- Limits a cam lock's turn to 90° and spaces its cam from the housing.
- Datum: the housing's rear face on the lock's axis; rearward positive.
- Housing: a lug stands 2.7 mm out of this face, from radius 6.05 to 7.55 mm, over 45°. Seen from the front, it spans 103° to 148° clockwise from straight up.
- Shaft: shoulder at 0.3 mm, then a square of 7.0 mm with 1 mm corners, narrowing 0.5° a side. It turns clockwise to open, and moves forward by up to 0.3 mm.
- Cam: seats at 5.0 mm and is clamped by an M4 screw, through this part, against the shoulder.
- The whole lock passes a door hole with flats 16.0 mm apart.
- Torque on a stop: 3 N m. Indoors, visible when the door is open.
- Needed: 200,000 a year.

Turning through 90° past a 45° lug takes a notch of 135°. That notch and a square hole in one small block suit a zinc die casting, chrome plated, drawn along its axis with 0.5° of draft.

- **Length:** 4.7 mm, from the shaft's shoulder to the cam's seat.
- **Outside:** 15.8 mm, just inside the door's flats.
- **Notch:** 2.7 mm deep, from radius 5.75 outward. It clears the lug by 0.3 mm inside and at its floor; the floor's gap closes only when the shaft is fully forward. The ends stop the turn: 3 N m at 6.8 mm is 441 N. Cut straight along the axis, these two ends would have no draft and would drag in the die; each has its 0.5° too, which widens the notch's mouth by 0.02 mm at each end. The housing's designer is asked for the same 0.5° on the lug's ends, each 0.02 mm wider at the root, so that they bear flat and not just at the lug's tip.
- **Square:** 7.2 mm at the front, 0.2 mm over the shaft, so it slides on by hand. About 1 mm of metal remains between its corners and the notch.

It stays solid, at about 4 g. The square also lets it go on a quarter turn wrong, so the assembler must check it against the lug.

The part in OpenSCAD (millimetres):

```openscad
/*
Stop collar, as it stands with the lock shut.

z runs rearward from the part's front face, which is 0.3 mm behind the
housing's rear face; y is up, and x points left as seen from the front.
BODY_L and CAM_Z count from a plane 18 mm ahead of the housing's rear face.
*/

$fn = 96;
eps = 0.01;

DRAFT = 0.5;
BODY_L = 18;
EDGE_R = 0.3;
// stop lug
LUG_FROM = 193;
LUG_ARC = 45;
LUG_H = 2.7;
LUG_R = 6.05;
LUG_PLAY = 0.3;
TURN = 90; // clockwise to open
END_PLAY = 0.3;
// drive square
SQUARE = 7;
SQUARE_R = 1;
SQUARE_PLAY = 0.2;
COLLAR_D = 15.8;
CAM_Z = 23;
COLLAR_Z = BODY_L + END_PLAY;

length = CAM_Z - COLLAR_Z;
bottom_r = COLLAR_D / 2 - length * tan(DRAFT);

module collar() {
    edge_x = bottom_r - EDGE_R * tan((90 - DRAFT) / 2);
    steps = 12;
    rotate_extrude()
        polygon(concat(
            [[0, 0]],
            [for (i = [0 : steps])
                let (a = -90 + i * (90 - DRAFT) / steps)
                [edge_x + EDGE_R * cos(a), EDGE_R + EDGE_R * sin(a)]],
            [[COLLAR_D / 2, length], [0, length]]
        ));
}

module drive_square() {
    corner = (SQUARE + SQUARE_PLAY) / 2 - SQUARE_R;
    hull()
        for (x = [-corner, corner], y = [-corner, corner])
            translate([x, y, -eps])
                cylinder(
                    h = length + 2 * eps,
                    r1 = SQUARE_R + eps * tan(DRAFT),
                    r2 = SQUARE_R - (length + eps) * tan(DRAFT)
                );
}

// the ends of this notch meet the body's lug
notch_r = LUG_R - LUG_PLAY;
notch_h = LUG_H + LUG_PLAY - END_PLAY;

// the wedge between these ends, drafted to widen from the notch's floor to its mouth
arc = LUG_ARC + TURN;
half = arc / 2;
apex = -notch_h * tan(DRAFT) / sin(half);
far_x = 2 * COLLAR_D * cos(half);
far_y = 2 * COLLAR_D * sin(half);

module wedge() {
    rotate([0, 0, LUG_FROM - TURN + arc / 2])
        multmatrix([
            [1, 0, tan(DRAFT) / sin(half), 0],
            [0, 1, 0, 0],
            [0, 0, 1, 0],
            [0, 0, 0, 1]
        ])
            translate([0, 0, -eps])
                linear_extrude(length + eps)
                    polygon([[apex, 0], [apex + far_x, -far_y], [apex + far_x, far_y]]);
}

module notch() {
    intersection() {
        rotate_extrude()
            polygon([
                [notch_r - eps / tan(88.5), -eps],
                [COLLAR_D, -eps],
                [COLLAR_D, notch_h],
                [notch_r + notch_h / tan(88.5), notch_h]
            ]);
        wedge();
    }
}

difference() {
    collar();
    drive_square();
    notch();
}
```
